Design the rear closure of a sputter gun's water-cooled copper cathode. It brings in water and current. Datum: the cathode's rear face and axis.

- Cathode: 42.3 mm bore with a 1.5 mm long lead-in cone; six M2.5 threads on a 47.5 mm circle, the first on the horizontal.
- Magnet yoke: 42 mm disc whose flat rear lies 7.5 mm inside the bore. Its two 4.5 mm water holes are 12 mm from the axis on the horizontal. Two M3 screws, 12 mm out on the vertical, hold it and reach 5.2 mm past it.
- Two hose nipples with 4.95 mm spigots, 5 mm long, 4.2 mm each side of the axis on the horizontal, joined for good.
- M3 ring lug for 5 A, 16.5 mm above the axis.
- A ceramic ring of 53 mm bore surrounds the rear.
- Water at 3 l/min and 4 bar inside, air behind. The joint is opened for service.

Yearly need: 200.

Water has to move from hoses close to the axis out to holes 12 mm from it, inside a sealed lid. The plate is turned from 304 stainless, which stands water and takes brazing, then milled and drilled.

A 42.2 mm spigot fills the bore for 7.5 mm and meets the yoke. Two slots in its front, 5.5 mm wide and 4 mm deep, run from the nipple holes to the yoke's holes. Each has 22 mm² against the hole's 16 mm², so it does not throttle the flow. The yoke closes them.

The O-ring sits round the spigot in a groove with a 39.3 mm root. That leaves 1.5 mm for a 2 mm cord, a 25% squeeze. The groove starts 2.7 mm inside the bore, past the lead-in cone.

Water pushes with 0.4 × π/4 × 42.3² = 562 N, or 94 N on each of six screws through the 52 mm flange. The 5 mm nipple holes leave 0.025 mm a side for braze. Yoke and lug threads are blind, so neither opens a leak.

The model, in OpenSCAD:

```openscad
// Back plate. z = 0 is the spigot's front, 7.5 mm inside the cathode's rear face.
// z points to the rear, x lies on the horizontal and y points up.

$fn = 96;

EDGE = 0.4;
CUP_BORE = 42.3;
SCREWS = 6;
PLATE_PCD = 47.5;
PLATE_HOLE = 2.9;
GROOVE_W = 2.6;
GROOVE_DEPTH = 1.5;
PLATE_D = 52;
PLATE_T = 3;
PLATE_TAP = 6;
SPIGOT_D = 42.2;
SPIGOT_L = 7.5;
CHANNEL_R = 12;
SLOT_W = 5.5;
SLOT_DEPTH = 4;
WATER_SEAL_Z = 3.5;
NIPPLE_HOLE = 5;
HOSE_Y = 4.2;
LUG_R = 16.5;

top = SPIGOT_L + PLATE_T;
eps = 0.01;

module bore(d, z0, z1) {
    translate([0, 0, z0])
        cylinder(d = d, h = z1 - z0);
}

// Spigot with its seal groove, and the plate on top of it
module body() {
    spigot_r = SPIGOT_D / 2;
    plate_r = PLATE_D / 2;
    groove_r = CUP_BORE / 2 - GROOVE_DEPTH;

    rotate_extrude()
        polygon([
            [0, 0],
            [spigot_r - EDGE, 0],
            [spigot_r, EDGE],
            [spigot_r, WATER_SEAL_Z - GROOVE_W / 2],
            [groove_r, WATER_SEAL_Z - GROOVE_W / 2],
            [groove_r, WATER_SEAL_Z + GROOVE_W / 2],
            [spigot_r, WATER_SEAL_Z + GROOVE_W / 2],
            [spigot_r, SPIGOT_L],
            [plate_r, SPIGOT_L],
            [plate_r, top - EDGE],
            [plate_r - EDGE, top],
            [0, top]
        ]);
}

// Water channel from the hose nipple outwards
module channel() {
    translate([0, 0, -eps])
        linear_extrude(SLOT_DEPTH + eps)
            hull()
                for (x = [HOSE_Y, CHANNEL_R])
                    translate([x, 0])
                        circle(d = SLOT_W);
}

difference() {
    body();

    for (a = [0, 180])
        rotate([0, 0, a]) {
            channel();
            translate([HOSE_Y, 0, 0])
                bore(NIPPLE_HOLE, -eps, top + eps);
            translate([0, CHANNEL_R, 0])
                bore(3, -eps, PLATE_TAP);
        }

    translate([0, LUG_R, 0])
        bore(3, top - PLATE_TAP, top + eps);

    for (i = [0 : SCREWS - 1])
        rotate([0, 0, i * 360 / SCREWS])
            translate([PLATE_PCD / 2, 0, 0])
                bore(PLATE_HOLE, SPIGOT_L - eps, top + eps);
}
```
